The base of a bench microscope carries the work on its top and a pillar at its back, with the pillar's axis 104 mm behind the base's centre. The pillar's round socket, 45 mm across, has three M4 threads in its underside on a 37.5 mm circle, one of them straight ahead, for 16 mm screws with 9 mm washers. Pillar and fittings weigh 0.9 kg; a 2.1 kg head hangs 136 mm from the pillar's axis and may point any way, and a 12 N push 630 mm above the bench must not tip the stand. The base may weigh 9 kg and cover 360 x 320 mm. It stands on four bought rubber feet, 20 mm across, 10 mm high and 15.4 mm across at the bench, each with an M4 screw. We need 3,000 a year for indoor workshops.

The worst pose is the head swung right back, so I want weight, and I want it at the front. Sand-cast grey iron, 324 x 264 mm, is solid from the front edge to 25 mm ahead of the centre. From there a 14 degree ramp thins it to a 5 mm deck with 4 mm ribs. That gives 7.9 kg, centred 25 mm forward. With everything on it the centre lies 37 mm back, the feet's edge 123.7 mm, and the stand bears 10.9 x 9.81 x 87 / 630 = 14.8 N.

The feet sit in solid corners, because their threads need the depth, on 22 mm spot faces that level them. Under the pillar the deck is 10 mm thick. A 1 mm recess on top and washer seats below leave 6 mm of iron between machined faces, so the 16 mm screws reach 9 mm into the socket. The pockets have 2.5 degrees of draft so that the pattern lifts out of the sand.

The part in CadQuery (millimetres):

```python
"""Base."""

from math import atan2, cos, degrees, radians, sin
import cadquery as cq

DRAFT = 1
COARSE = {2: 0.4, 3: 0.5, 4: 0.7, 5: 0.8, 6: 1, 8: 1.25}  # thread pitches
BASE_W, BASE_D, BASE_R, BEVEL_W, BEVEL_H = 324, 264, 12, 6.5, 5
BASE_LOW, BASE_TOP = 7, 26
BASE_WALL, RIB, PILLAR_PAD, BASE_DRAFT, BASE_STOCK = 5, 4, 10, 2.5, 3
RIBS_X, RIB_Y = (-92, -28, 28, 92), 72
SOLID_Y, RAMP = -25, 14  # the front of the base is solid iron, to balance the head when it is swung back; a ramp thins it to the deck
FOOT_D = 20
FOOT_H = 10
FOOT_INSET = 16
FOOT_SEAT_D = FOOT_D + 2  # spot faces that level the feet
FEET = [(i * (BASE_W / 2 - FOOT_INSET), j * (BASE_D / 2 - FOOT_INSET)) for i in (-1, 1) for j in (-1, 1)]
PILLAR_Y = 104
SOCKET_D = 45
SOCKET_HOLES = [(18.75 * sin(radians(a)), -18.75 * cos(radians(a))) for a in (0, 120, 240)]
SEAT_DEPTH = 1
SEAT_D = SOCKET_D + 0.5
WASHER_SEAT_D = 10
WASHER_Z = BASE_TOP - PILLAR_PAD + BASE_STOCK
END_TAP = 9


def holes(origin, points, d, depth):
    """Cutters for round holes, upward from the origin, or downward if the depth is negative."""
    return cq.Workplane("XY", origin=origin).pushPoints(points).circle(d / 2).extrude(depth)


def blind_threads(origin, points, d, depth):
    """Tapped holes, drilled three pitches deeper than their thread."""
    drill = holes(origin, points, round(d - COARSE[d], 1), depth + 3 * COARSE[d])
    return holes(origin, points, d, depth).union(drill)


def base_outside():
    # the widest outline, where the bevel meets the drafted sides
    inset = BEVEL_H * sin(radians(DRAFT))
    bevel_h = BEVEL_H * cos(radians(DRAFT))
    bevel_z = BASE_TOP - bevel_h
    bevel_angle = degrees(atan2(BEVEL_W - inset, bevel_h))
    outline = (
        cq.Sketch()
        .rect(BASE_W - 2 * inset, BASE_D - 2 * inset)
        .vertices()
        .fillet(BASE_R - inset)
        .reset()
    )
    plane = cq.Workplane("XY", origin=(0, 0, bevel_z))
    sides = plane.placeSketch(outline).extrude(BASE_LOW - bevel_z, taper=DRAFT)
    bevel = (
        cq.Workplane("XY", origin=(0, 0, bevel_z))
        .placeSketch(outline)
        .extrude(bevel_h, taper=bevel_angle)
    )
    return sides.union(bevel).faces(">Z").edges().fillet(2)


def base_casting():
    """The casting before machining. Its underside is at BASE_LOW, as heights count from the bench."""
    ceiling, back = BASE_TOP - BASE_WALL, BASE_D / 2 - BASE_WALL
    cells = (
        cq.Sketch()
        .push([(0, (back + SOLID_Y) / 2)])
        .rect(BASE_W - 2 * BASE_WALL, back - SOLID_Y)
        .reset()
        .push([(x, 0) for x in RIBS_X])
        .rect(RIB, BASE_D, mode="s")
        .reset()
        .push([(0, RIB_Y)])
        .rect(BASE_W, RIB, mode="s")
        .reset()
        .push(FEET)  # solid corners carry the feet
        .rect(2 * FOOT_INSET, 2 * FOOT_INSET, mode="s")
        .reset()
        .vertices()
        .fillet(BASE_R - BASE_WALL)
        .reset()
    )
    ramp_normal = (0, -sin(radians(RAMP)), cos(radians(RAMP)))
    ramp = (
        cq.Workplane(cq.Plane((0, SOLID_Y, FOOT_H), (1, 0, 0), ramp_normal))
        .rect(2 * BASE_W, 2 * BASE_W)
        .extrude(BASE_W)
    )
    pillar_pad = (
        cq.Workplane("XY", origin=(0, PILLAR_Y, BASE_TOP - PILLAR_PAD))
        .rect(RIBS_X[2] - RIBS_X[1], 2 * (PILLAR_Y - RIB_Y))
        .extrude(PILLAR_PAD)
    )
    pockets = (
        cq.Workplane("XY", origin=(0, 0, BASE_LOW))
        .placeSketch(cells)
        .extrude(ceiling - BASE_LOW, taper=BASE_DRAFT)
        .cut(ramp)
        .cut(pillar_pad)
        .faces()
        .filter(lambda face: face.normalAt().z > 0.9)
        .edges()
        .fillet(3)
    )
    return base_outside().cut(pockets)


pillar = (0, PILLAR_Y, BASE_TOP)
result = (
    base_casting()
    .cut(holes((0, 0, FOOT_H), FEET, FOOT_SEAT_D, -FOOT_H))
    .cut(blind_threads((0, 0, FOOT_H), FEET, 4, END_TAP))
    .cut(holes(pillar, [(0, 0)], SEAT_D, -SEAT_DEPTH))
    .cut(holes(pillar, SOCKET_HOLES, 4.5, -PILLAR_PAD))
    .cut(holes((0, PILLAR_Y, WASHER_Z), SOCKET_HOLES, WASHER_SEAT_D, -BASE_STOCK))
)
```
